A drone's camera mount hangs from eight rubber mounts, and this part joins their tops to eight posts that reach down to the camera mount. The rubber mounts are 15 mm across with M3 threads, evenly spaced on a 62 mm radius; the posts are 6 mm across with M3 threads, on a 49 mm radius at the same angles, and both meet the underside. One rubber mount may carry 100 N when the aircraft leans at 2 g, neighbouring clamps limit the part to an 80 mm radius, and a screwdriver must reach from above to four screws on a 16 mm radius, 39 mm below; 60 are needed a year.

Everything meets one flat face, so a laser-cut plate does the job without machining. I use 3 mm 7075.

The outer radius is 70 mm, just enough to cover the rubber mounts, which reach 69.5 mm. Sixteen 3.2 mm holes take the M3 screws.

Each post stands 13 mm inside its rubber mount, so the plate bends between them. The worst mount gives 100 N × 13 mm = 1,300 N mm. Counting only a strip as wide as the mount, less the screw hole, 11.8 × 3 mm, the stress is about 73 MPa, far below the alloy's yield.

A 72 mm opening in the middle lets the screwdriver through and removes about a quarter of the disc's area. It still leaves 10 mm of plate inside the posts.

CAD program (CadQuery, mm):

```python
"""Upper disc."""

import math
import cadquery as cq


def sin(degrees):
    return math.sin(math.radians(degrees))


def cos(degrees):
    return math.cos(math.radians(degrees))


def ring_of(radius, count, first=0):
    return [(radius * cos(first + 360 * k / count), radius * sin(first + 360 * k / count)) for k in range(count)]


PLATE = 3
M3_FREE = 3.2
DAMPERS = ring_of(62, 8)
DISC_POSTS = ring_of(49, 8)
UPPER_DISC_R = 70

result = (
    cq.Workplane("XY")
    .circle(UPPER_DISC_R)
    .circle(72 / 2)
    .extrude(PLATE)
    .cut(cq.Workplane("XY").pushPoints(DAMPERS + DISC_POSTS).circle(M3_FREE / 2).extrude(PLATE))
)
```
